This pin holds one planet wheel in the carrier of a servo gear and is the inner track for its needles. It is pressed from behind into a blind hole of 13.97 mm, 46 mm deep, whose last 0.7 mm before the flat floor is only 13.5; measured from that floor, the carrier supports it up to 8 mm and again from 38.2 mm, and two needle cages for a 14 mm track meet at 24.1 mm. The planet loads it with 4.4 kN at peak, reversing, and oil stands at the open end of the hole but has no other way to the needles; 7,500 a year.

Needles running directly on the pin call for a hard, round track, so it is 100Cr6, turned, hardened through and ground centreless to 14 mm. Against the 13.97 hole that is a press fit of 0.03.

It is 46 mm long and stops on the floor, which sets its place without a gauge. The leading end tapers from 12.4 to 14 mm over 2 mm. That starts the press straight and clears the narrower last 0.7 mm of the hole.

Oil enters through a 4 mm hole drilled from the open end and leaves through a 2 mm cross hole at 24.1 mm, between the two cages, where no needle rolls over its edge. Taken as a beam on the middles of its two supports, the pin bends with about 27 Nm, or 100 MPa before the notch effect of the cross hole, which hardened bearing steel carries easily.

The part in OpenSCAD (millimetres):

```openscad
// Planet pin.

$fn = 96;

POINT = 140;  // angle of a carbide drill
eps = 1;

GEARS_AT = 65;
THRUST_T = 1;
PLANET_PLAY = 0.2;
PIN_D = 14;
PIN_L = 46;
CAGES = [15, 13];
PIN_R = PIN_D / 2;
PIN_OUTSIDE = [[PIN_R - 0.8, 0], [PIN_R, 2], [PIN_R, PIN_L - 0.5], [PIN_R - 0.5, PIN_L]];
CARRIER_END = 103;
CAGES_AT = GEARS_AT + THRUST_T + PLANET_PLAY / 2;
PIN_OIL_Z = CAGES_AT + CAGES[0] - (CARRIER_END - PIN_L);  // the oil comes out between the two cages
PIN_OIL_WAY_D = 4;
PIN_OIL_WAY_DEPTH = PIN_L - PIN_OIL_Z + 1.5;
PIN_OIL_HOLE_D = 2;
PIN_OIL_HOLE_DEPTH = PIN_R - 1;

// A drilled hole with its point, down from z = 0.
module drill(d, depth) {
    r = d / 2;
    rotate_extrude()
        polygon([[0, eps], [0, -depth - r / tan(POINT / 2)], [r, -depth], [r, eps]]);
}

difference() {
    rotate_extrude()
        polygon(concat([[0, 0]], PIN_OUTSIDE, [[0, PIN_L]]));

    translate([0, 0, PIN_L])
        drill(PIN_OIL_WAY_D, PIN_OIL_WAY_DEPTH);

    translate([0, PIN_R, PIN_OIL_Z])
        rotate([-90, 0, 0])
            drill(PIN_OIL_HOLE_D, PIN_OIL_HOLE_DEPTH);
}
```
